This stud is the fixed axle of the lower pinch roller in a bag sealing machine. The roller presses the hot seam together just after the heating blocks, and has to be replaceable from the front.

The stud stands out from a 6 mm steel plate with an M6 thread, and mustn't project behind it. The roller is 18 mm wide and runs on two 626 bearings (6 x 19 x 6 mm), flush with its faces. Their inner rings stand still and are about 10 mm outside. The roller's rear face is 24.5 mm in front of the plate. A DIN 6799 clip for a 5 mm groove, 0.7 mm thick, holds the roller on.

The upper roller presses down with 14 N at mid-width. The bearings may reach 250 °C, and the surroundings are damp and often wiped. We build 800 machines a year, with one stud in each.

I turn the stud from stainless 303: it stands bare in damp air beside hot blocks, where a coating wouldn't last.

The body is 9 mm in diameter and 24.5 mm long, which sets the roller's distance from the plate. Its front shoulder touches only the bearing's inner ring. The journal is 5.98 mm, so the standing rings slide on by hand, and 18 mm long up to the clip's groove, 0.75 mm wide.

The foot is 5.5 mm long and stays within the plate. It has 4 mm of M6 thread and a 4.6 mm relief, so that the body's end pulls up flat and the stud stands square. Two flats, 8 mm across and 8 mm long, take a spanner next to the plate.

The roller's middle is 33.5 mm out, so 14 N makes 469 N mm at the plate. Even if the 4.6 mm relief bore all of it, the stress would be 469 / 9.6 = 49 MPa, which this steel takes easily.

The model, in CadQuery:

```python
"""Pinch stud."""

import cadquery as cq

SHEET = 1.5
SLIP = 0.02
BAND_Y = -32
WHEEL_W = 18
WHEEL_Y = BAND_Y + WHEEL_W / 2
STUD_D, STUD_FLATS, STUD_FLAT_L, STUD_THREAD, STUD_RELIEF = 9, 8, 8, 4, 1.5
STUD_FOOT = STUD_THREAD + STUD_RELIEF


def turn(z, *steps, lead=0):
    """Stacks (diameter, length) steps upward from z, with a lead-in chamfer at both ends."""
    body = cq.Workplane("XY")
    for d, length in steps:
        body = body.union(cq.Workplane("XY", origin=(0, 0, z)).circle(d / 2).extrude(length))
        z += length
    if lead:
        body = body.faces("<Z or >Z").edges().chamfer(lead)
    return body


def stud_journal(length):
    """The steps of a 6 mm journal that ends in a groove for a DIN 6799 clip."""
    return (6 - SLIP, length), (5, 0.75), (6 - SLIP, 1.25)


reach = SHEET - WHEEL_Y
journal = WHEEL_W

part = turn(-STUD_FOOT, (6, STUD_THREAD), (4.6, STUD_RELIEF), (STUD_D, reach), *stud_journal(journal), lead=0.5)

# spanner flats
flats = (
    cq.Workplane("XY")
    .rarray(STUD_FLATS + STUD_D, 1, 2, 1)
    .rect(STUD_D, STUD_D)
    .extrude(STUD_FLAT_L)
)

result = part.cut(flats)
```
